Closes the open end of an underwater thruster's duct, and forms the bore that its propeller turns in. Datum: the duct's axis, z = 0 at the outer face of this part's rim (mm); 8,000 a year.
- Duct: 78.8 outside, meets this part at z = 5.5. Three tabs, 9 wide, at 60°, 180° and 300° have their inner edge at radius 31.3 and lie from z = 43.1 to 45.5. A notch in the duct's end, 6 wide and 1.2 deep, lies under this part's rim on the side toward the hull.
- Propeller: 58 diameter, its blades round z = 22; its hub, 31 diameter, ends at z = 12.5. Screw heads and shaft stand out of the hub to z = 10.9, within radius 10.5.
- Motor base: its rim ends at z = 48.5. Three spokes, 7 wide, at 0°, 120° and 240° reach in to z = 32.
- Foam is bonded round its outside, radius 32.4, and lies from z = 5.5 to 40.5.
- It must stay on when someone lifts the 4.4 kg vehicle by it, and come off with hand tools, without loose fasteners.

Rim, spokes, tail cone and bore all draw along one axis, so I mould them as one piece in PC-ABS. The bore tapers with its draft to 60 mm at the liner's tip, and leaves about 0.7 mm round the propeller. Three ridged spokes, 7 mm wide, hold a hollow tail cone that takes in the screw heads. Slots in the liner clear the motor base's spokes.

It fastens itself. Slits free a tongue, 10 mm wide and 15 mm long, at each tab. The foam reaches 7 mm over the tongues, so its glue must end at z = 33. A square barb on its tip reaches 0.7 mm behind the tab, with 0.2 mm of play. The groove under the barb runs round the liner, 0.75 mm deep, and does not draw along the axis: the mould needs slides there. I estimate 45 N to push it on and over 300 N to pull it off, against 43 N for the vehicle's weight; both are to be tested.

Square barbs do not slip off by themselves, so each tongue has a 3 mm notch at its tip, where a blade levers it inward, while another in the duct's notch prises at the rim, so that the barb does not spring back behind its tab.

The part in CadQuery (millimetres):

```python
"""Lift guard."""

import math
import cadquery as cq

MOULD_DRAFT = 0.6
LIFT_L = 54
DUCT_R, BORE_R, RIM_H = 39.4, 30, 5.5
LINER_R = 31.9
HUB_R, HUB_OUT, HUB_FLAT_R, DOME_R = 15.5, 5.3, 3.5, 13.5
SPOKE_W, SPOKE_RIDGE, SPOKE_Z, SPOKE_END = 7, 1.3, 0.8, 22
TAB_Z = 8.5
TAB_T = 2.4
TAB_R = 31.3
SCREW_R = 34.4
SLIT_W = 1
TONGUE_W, TONGUE_L, PRY_W, PRY_H = 10, 15, 6, 1.2  # the guard's springy tongues, and the notches that release it
BARB, BARB_LAND, BARB_PLAY = 0.7, 0.6, 0.2  # a tongue's square barb reaches so far behind its tab
GUARD_HUB_Z = 42.2

DRAFT = math.tan(math.radians(MOULD_DRAFT))


def outline(points):
    """A polygon; a point's third number is the radius of its corner."""
    corners = [point[:2] for point in points]
    sketch = cq.Sketch().polygon([*corners, corners[0]])
    for point in points:
        if len(point) > 2:
            corner = cq.selectors.NearestToPointSelector((*point[:2], 0))
            sketch = sketch.reset().vertices(corner).fillet(point[2])
    return sketch.reset()


def ring(points):
    """An outline in the XZ plane, turned about the z axis."""
    return cq.Workplane("XZ").placeSketch(outline(points)).revolve(360, (0, 0, 0), (0, 1, 0))


def dome(inset=0):
    """A hub's round end, from its flat to the plane of the rim's seam."""
    tip, foot = (HUB_FLAT_R - inset / 3, inset - HUB_OUT), (HUB_R - inset, RIM_H)
    return (
        cq.Workplane("XZ")
        .moveTo(0, tip[1])
        .lineTo(*tip)
        .radiusArc(foot, inset - DOME_R)
        .lineTo(0, RIM_H)
        .close()
        .revolve(360, (0, 0, 0), (0, 1, 0))
    )


def spoke(points, angle, inner, outer):
    """A profile across a spoke, extruded outwards from one radius to another."""
    return (
        cq.Workplane("YZ", origin=(inner, 0, 0))
        .polyline(points)
        .close()
        .extrude(outer - inner)
        .rotate((0, 0, 0), (0, 0, 1), angle)
    )


def duct_end(outer, bore):
    """What motor base and guard share up to the seam: the rounded rim, the hub's dome and three ridged spokes."""
    end = ring([(bore, RIM_H), (bore + 0.1, 0, 4), (outer - 0.1, 0, 4.8), (outer, RIM_H)]).union(dome())
    ridge = [(-SPOKE_W / 2, RIM_H), (-SPOKE_RIDGE / 2, SPOKE_Z), (SPOKE_RIDGE / 2, SPOKE_Z), (SPOKE_W / 2, RIM_H)]
    for angle in (0, 120, 240):
        end = end.union(spoke(ridge, angle, 11, SCREW_R))
    return end


def rim_groove(inner, outer):
    return ring([(inner, RIM_H), (inner + 0.1, 2, 1.8), (outer - 0.1, 2, 2), (outer, RIM_H)])


def vane(width, start, end, angle, inner, outer, lean=-1):
    """A spoke's body beyond the seam, or with lean 1 a cutter for slots, slits and notches, which widens with z."""
    far = width / 2 + lean * (end - start) * DRAFT
    return spoke([(-width / 2, start), (width / 2, start), (far, end), (-far, end)], angle, inner, outer)


def hub_cone(radius, top_radius, height):
    return cq.Workplane(obj=cq.Solid.makeCone(radius, top_radius, height, cq.Vector(0, 0, RIM_H)))


def guard_slits(length, inner, outer):
    """They free a tongue of the liner at each of the duct's tabs."""
    spread = math.degrees((TONGUE_W + SLIT_W) / 2 / BORE_R)
    return [
        vane(SLIT_W, length - RIM_H - TONGUE_L, length, angle + side * spread, inner, outer, lean=1)
        for angle in (60, 180, 300)
        for side in (1, -1)
    ]


def guard_blank(length):
    """Rim, spokes, tail cone and the duct's inner wall, built with the rim at z = 0."""
    tip, hub_end = length - RIM_H - 0.1, length - GUARD_HUB_Z
    taper = (tip - RIM_H) * DRAFT
    outer = DUCT_R - (taper if length > LIFT_L else 0)
    depth = min(hub_end - 1, SPOKE_END)
    part = duct_end(outer, BORE_R - taper).cut(rim_groove(LINER_R + taper, outer - 2))

    # A square barb at the liner's tip locks behind the duct's three tabs: about 45 N pushes it on, and it holds over 300 N.
    catch, neck = length - TAB_Z + BARB_PLAY, TAB_R - 0.05
    part = part.union(ring([
        (BORE_R - taper, RIM_H),
        (LINER_R + taper, RIM_H),
        (LINER_R + 0.06, catch - TAB_T - 1.4),
        (neck, catch - TAB_T - 0.4),
        (neck, catch),
        (TAB_R + BARB, catch),
        (TAB_R + BARB - 0.01, catch + BARB_LAND),
        (TAB_R - 0.2, tip),
        (BORE_R, tip),
    ]))

    hub_h = hub_end - RIM_H
    part = part.union(hub_cone(HUB_R, HUB_R - hub_h * DRAFT, hub_h))

    pocket = (
        cq.Workplane("XY", origin=((HUB_R + BORE_R) / 2 - 0.3, 0, depth))
        .placeSketch(cq.Sketch().rect(BORE_R - HUB_R - 1.8, 3.6).vertices().fillet(1.2).reset())
        .extrude(RIM_H - 0.5 - depth, taper=1)
    )
    for angle in (0, 120, 240):
        part = (
            part.union(vane(SPOKE_W, RIM_H, depth, angle, 12, BORE_R + 0.7))
            .cut(pocket.rotate((0, 0, 0), (0, 0, 1), angle))
            .cut(vane(SPOKE_W + 0.1, length - SPOKE_END - 0.3, length, angle, BORE_R - 2, LINER_R + 2, lean=1))  # for the motor base's spokes
        )

    return part.cut(dome(2.2)).cut(hub_cone(HUB_R - 2.2, HUB_R - 2.2 + hub_h * DRAFT, hub_h))


length = LIFT_L

part = guard_blank(length)
for slit in guard_slits(length, BORE_R - 1, LINER_R + 1):
    part = part.cut(slit)
for angle in (60, 180, 300):
    part = part.cut(vane(PRY_W / 2, length - RIM_H - PRY_H, length, angle, BORE_R - 1, LINER_R + 1, lean=1))

result = part
```
